- Moving jaw of a pallet gripper; it presses on the pallet's edge and carries two locating pins.
- Driven by a guided air cylinder whose front plate is 40 mm wide and 38 mm high. Measured from the plate's lower edge, two M5 threads lie 16 mm up, 24 mm apart.
- The pallet's locating holes lie 56 mm up on the same scale, 24 mm apart, centred on the plate.
- The bought pins have 6 mm shanks with M6 threads, 8 mm heads and lock nuts; they must enter both holes together.
- The jaw is screwed to the outer face of the cylinder's plate, and the cylinder closes by retracting.
- Closing force at most 340 N, air and spring together. The pallet weighs 3 kg.
- Stroke 10 mm, oil mist, 400 a year.

The pins stand 18 mm above the cylinder's plate, so the jaw is a short cantilever. A flat plate is enough: 44 × 64 mm and 6 mm thick, in mild steel. The pallet pushes the jaw away from the cylinder's plate, so only the screws hold it, and the edge of that plate gives no support. Even if the full force acts at the jaw's tip, 48 mm above the screws, the stress across their holes is 340 × 48 / ((44 − 2 × 5.5) × 6² / 6) = 82 MPa, about a third of the steel's yield point of 235 MPa.

The outline and the two screw holes are laser-cut. The pin holes are drilled and reamed to 6 mm in a jig, because a laser edge is too rough to set the 24 mm pitch for two pins that enter together. The M5 screws have clearance, so the fitter can line the jaw up with a pallet before tightening.

The plate reaches 8 mm past the pins' centres, which leaves 5 mm of metal beyond each hole. Corners have a 5 mm radius, and the part is tumbled and blackened.

The part in OpenSCAD (millimetres):

```openscad
// Gripper jaw, lying flat: y runs up it, and the lower edge of the cylinder's plate is at y = 56. The face at z = 0 lies on that plate.

$fn = 96;

M5_CLEAR = 5.5;  // ISO 4762 screws
BAR_W = 44;
JAW_T = 6;
JAW_Z = [56, 120];
JAW_R = 5;
JAW_PIN = 6;
JAW_PINS = [[-12, 112], [12, 112]];
JAW_SCREWS = [[-12, 72], [12, 72]];

module rounded(size, r) {
    offset(r = r)
        square([size[0] - 2 * r, size[1] - 2 * r], center = true);
}

module holes(d, places) {
    for (at = places)
        translate(at)
            circle(d = d);
}

module jaw_flat() {
    difference() {
        translate([0, (JAW_Z[0] + JAW_Z[1]) / 2])
            rounded([BAR_W, JAW_Z[1] - JAW_Z[0]], JAW_R);
        holes(M5_CLEAR, JAW_SCREWS);
        holes(JAW_PIN, JAW_PINS);  // Pin holes
    }
}

linear_extrude(JAW_T)
    jaw_flat();
```
